- Keeps one rotor of a toy quadcopter off walls. The buyer pushes it on from below, without tools, and can pull it off.
- Datum: the rotor's axis, +x outward from the craft's centre, floor at z = 0.
- Rotor: 22.5 mm radius, blades between z 26.6 and 29.2. The four rotors stand on a 71 mm square, so a flat wall can reach this one from -45° to +45°.
- Motor housing: 5.2 mm radius at z 13.1, narrowing upward by 0.6° a side to z 19.4; the cup below is no wider. Two notches at ±y, 2.6 mm wide and 0.45 mm deep, start at z 18.3.
- The arm leaves toward -x, about 6.2 mm wide, underside at z 13.1.
- Outer limit: 34 mm from the axis.
- Load: the 41 g craft meeting a wall at 1.5 m/s, about 0.05 J.
- 400,000 a year.

A bump should bend this part and leave it whole, so it is moulded in PP.

The rail spans 118°, which covers the 90° that a wall can reach with 14° to spare at each end. Its inner face lies at 30.8 mm radius, 8.3 mm outside the blades, and its outer face reaches 33.8 mm, within the 34 mm limit. It is tallest and thickest in the middle, z 26 to 29.9 and 3 mm, where the span between the spokes bends most. Two spokes 2 mm wide and 3.5 mm deep, at ±45°, dip under the blades and widen into the collar. The bump sets these sizes. When this guard alone meets the wall, at 0°, rail and spokes together resist with about 1.8 N/mm (by hand, PP at 1,400 MPa), so 0.046 J pushes the rail in by some 7 mm, in a gap of 8.3 mm. A rail 1.85 mm thick and 3 mm outside the blades, on spokes 1.2 mm wide and 2 mm deep, would resist with only about 0.5 N/mm and go in by over 10 mm, into the blades. The stouter form adds about 0.5 g a guard. That makes the craft some 2 g heavier, and the bending still stays under 7.5 mm. How far the rail gives at 1.5 m/s is still to be tested.

The collar is open at every height, toward the arm above and outward below, so it can spread over the housing. Because the housing narrows upward, the seated collar has to open again to slip down. Two 0.35 mm barbs in the notches add to that; they lead in at about 30° and let go at 45°. The jaw round the arm sets the angle, and a lug stops under it.

CAD program (FreeCAD, mm):

```python
"""Guard."""

import math
import FreeCAD as App
import Part
from FreeCAD import Vector

DRAFT, LEAST_DRAFT = 1, 0.6
ARM_LOW = 13.1
BARREL_R = 5.2
COLLAR_R, COLLAR_GRIP = 6.3, 0.06
COLLAR_LOW, COLLAR_MID, COLLAR_TOP = 9.3, 15.3, 19.3
COLLAR_RISE = [(-1.5, COLLAR_LOW), (3.8, 13.4)]
COLLAR_JAW = [(3.4, ARM_LOW), (3.45, 15), (4.5, COLLAR_TOP)]
COLLAR_NOTCH, COLLAR_LUG = (5.6, 1.1), (1.1, 2.6, 2.3)
CATCH_W, CATCH_DEPTH, CATCH_Z = 2, 0.35, 18.3  # two barbs in the collar lie in notches of the barrel
SPOKE_W, SPOKE_BEARING = 2, 45
SPOKE_OVER = [(7.4, 17.8), (13, 18.1), (20, 19), (26, 20.9), (29.4, 23.3), (30.8, 26.6)]  # 3.5 above the underside
SPOKE_UNDER = [(7.4, 14.3), (13.3, 14.6), (20.8, 15.6), (27.5, 17.6), (31.9, 20.7)]
SPUR_AT, SPUR_D, SPUR_LOW, SPOKE_FLARE = 32.2, 2.1, 19.8, 1.8
RAIL_R, RAIL_SPAN, RAIL_WIDEST = 30.8, 118, 27.5  # 8.3 outside the blades, as a bump bends the rail in by some 7
RAIL_MID, RAIL_END = (26, 29.9, 3), (26.9, 29.3, 2.4)  # underside, top, thickness

ORIGIN, UP = Vector(0, 0, 0), Vector(0, 0, 1)


def xz(*points):
    """Points on the XZ plane."""
    return [Vector(x, 0, z) for x, z in points]


def outline(points):
    """A polygon on a plane."""
    return Part.Face(Part.makePolygon([*points, points[0]]))


def spline(points, **tangents):
    curve = Part.BSplineCurve()
    curve.interpolate(Points=points, **tangents)
    return curve.toShape()


def tangent_arc(start, end, tangent):
    """An arc that leaves its start along the tangent."""
    chord = end - start
    way = tangent * (1 / tangent.Length) + chord * (1 / chord.Length)
    return Part.Arc(start, start + way * (chord.Length / way.Length ** 2), end).toShape()


def extrude_both(face, amount):
    """Extrude a face on the XZ plane to both sides."""
    return face.extrude(Vector(0, -amount, 0)).fuse(face.extrude(Vector(0, amount, 0))).removeSplitter()


def lean(height, degrees=DRAFT):
    return height * math.tan(math.radians(degrees))


def barrel_radius(z):
    """The barrel and the guard's collar meet on this slim taper."""
    return BARREL_R - lean(z - ARM_LOW, LEAST_DRAFT)


def collar_jaw():
    """The opening in the collar that takes the arm."""
    half = [*COLLAR_JAW, (COLLAR_JAW[-1][0], COLLAR_TOP + 1)]
    points = [*half, *[(-y, z) for y, z in reversed(half)]]
    return outline([Vector(0, y, z) for y, z in points]).extrude(Vector(-COLLAR_R - 2, 0, 0))


def rail_section(bearing):
    """The rail is tallest and thickest in its middle."""
    share = (2 * bearing / RAIL_SPAN) ** 2
    low, top, thick = (mid + (end - mid) * share for mid, end in zip(RAIL_MID, RAIL_END))
    heel, crown = (RAIL_R + thick - (RAIL_WIDEST - low) / 2, low), (RAIL_R + 1, top)
    inside = Part.makePolygon(xz(heel, (RAIL_R, low), (RAIL_R + lean(top - low), top), crown))
    outside = spline(xz(crown, (RAIL_R + thick, RAIL_WIDEST), heel),
                     Tangents=xz((0.8, -0.6), (0, -1), (-0.5, -0.85)), TangentFlags=[True, True, True])
    return Part.Wire([*inside.Edges, outside]).rotated(ORIGIN, UP, bearing)


bore_low, bore_top = (barrel_radius(z) - COLLAR_GRIP / 2 for z in (COLLAR_LOW, COLLAR_TOP - 0.6))

over, under, root = SPOKE_OVER[0], SPOKE_UNDER[0], COLLAR_R - 0.3
over_start, over_root, under_start, under_root = xz(over, (root, over[1] + 0.9), under, (root, under[1] - 0.8))
tip = Part.makePolygon(xz(SPOKE_OVER[-1], (RAIL_R + 0.1, RAIL_WIDEST), (SPUR_AT, RAIL_WIDEST), SPOKE_UNDER[-1]))
profile = Part.Wire([
    spline(xz(*SPOKE_OVER)),
    *tip.Edges,
    spline(xz(*SPOKE_UNDER)),
    tangent_arc(under_start, under_root, Vector(-1, 0, 0)),
    Part.makeLine(under_root, over_root),
    tangent_arc(over_start, over_root, Vector(-1, 0, 0)),
])
spoke = extrude_both(Part.Face(profile), SPOKE_W / 2)

# the spoke widens into the collar
right, left = (
    tangent_arc(Vector(over[0] + 0.3, side * SPOKE_W / 2, under[1]), Vector(root - 0.1, side * 1.9, under[1]),
                Vector(-1, side * 0.1, 0))
    for side in (-1, 1)
)
profile = Part.Wire([
    right,
    Part.makeLine(Vector(root - 0.1, -1.9, under[1]), Vector(root - 0.1, 1.9, under[1])),
    left,
    Part.makeLine(Vector(over[0] + 0.3, SPOKE_W / 2, under[1]), Vector(over[0] + 0.3, -SPOKE_W / 2, under[1])),
])
widening = Part.Face(profile).extrude(Vector(0, 0, over[1] - under[1] - 0.05))

# the spur under the rail, and the web that flares from it into the rail
spur = Part.makeCone(SPUR_D / 2 - 0.02, SPUR_D / 2 + 0.05, RAIL_WIDEST - SPUR_LOW - 0.3, Vector(SPUR_AT, 0, SPUR_LOW))
web_x = RAIL_R + 0.05
low, high, reach = RAIL_END[0] - SPOKE_FLARE - 0.6, RAIL_END[0] + 0.1, SPOKE_W / 2 + SPOKE_FLARE
right, left = (
    tangent_arc(Vector(web_x, side * (SPOKE_W / 2 - 0.1), low), Vector(web_x, side * reach, high - 0.3),
                Vector(0, side * 0.05, 1))
    for side in (-1, 1)
)
head = Part.makePolygon([Vector(web_x, -reach, high - 0.3), Vector(web_x, -reach, high),
                         Vector(web_x, reach, high), Vector(web_x, reach, high - 0.3)])
foot = Part.makeLine(Vector(web_x, SPOKE_W / 2 - 0.1, low), Vector(web_x, 0.1 - SPOKE_W / 2, low))
web = Part.Face(Part.Wire([right, *head.Edges, left, foot])).extrude(Vector(0.8, 0, 0))
spoke = spoke.fuse(widening).fuse(spur).fuse(web).removeSplitter()

# the barb leads in at 30 degrees and lets go at 45
wall, crest = barrel_radius(CATCH_Z), CATCH_Z + CATCH_DEPTH
barb = extrude_both(outline(xz((wall + 0.5, CATCH_Z), (wall, CATCH_Z), (wall - CATCH_DEPTH, crest),
                               (wall - CATCH_DEPTH, crest + 0.1), (wall, COLLAR_TOP), (wall + 0.5, COLLAR_TOP))), CATCH_W / 2)

collar = outline(xz((bore_low, COLLAR_LOW), (COLLAR_R - lean(COLLAR_MID - COLLAR_LOW), COLLAR_LOW), (COLLAR_R, COLLAR_MID),
                    (COLLAR_R - lean(COLLAR_TOP - COLLAR_MID), COLLAR_TOP),
                    (bore_top + 0.4, COLLAR_TOP), (bore_top, COLLAR_TOP - 0.6)))
# the seam of the collar is on the side of the jaw
guard = collar.rotated(ORIGIN, UP, 180).revolve(ORIGIN, UP, 360)
for bearing in (90, 270):
    guard = guard.fuse(barb.rotated(ORIGIN, UP, bearing))
guard = guard.cut(collar_jaw())
rise = outline(xz(*COLLAR_RISE, (COLLAR_R + 1, COLLAR_RISE[1][1]), (COLLAR_R + 1, COLLAR_LOW - 1), (COLLAR_RISE[0][0], COLLAR_LOW - 1)))
guard = guard.cut(extrude_both(rise, COLLAR_R + 1))
guard = guard.cut(Part.makeBox(5, *COLLAR_NOTCH, Vector(COLLAR_R - 2.5, -COLLAR_NOTCH[0] / 2, COLLAR_TOP - COLLAR_NOTCH[1])))
# the lug stops under the arm
lug = Part.makeBox(COLLAR_LUG[0] + 0.5, *COLLAR_LUG[1:],
                   Vector(-COLLAR_R - COLLAR_LUG[0], -COLLAR_LUG[1] / 2, ARM_LOW - COLLAR_LUG[2]))
guard = guard.fuse(lug)
for bearing in (-SPOKE_BEARING, SPOKE_BEARING):
    guard = guard.fuse(spoke.rotated(ORIGIN, UP, bearing))
rail = Part.makeLoft([rail_section(RAIL_SPAN * (k / 10 - 0.5)) for k in range(11)], True, False, False, 8)

result = guard.fuse(rail).removeSplitter()
Part.show(result)
```
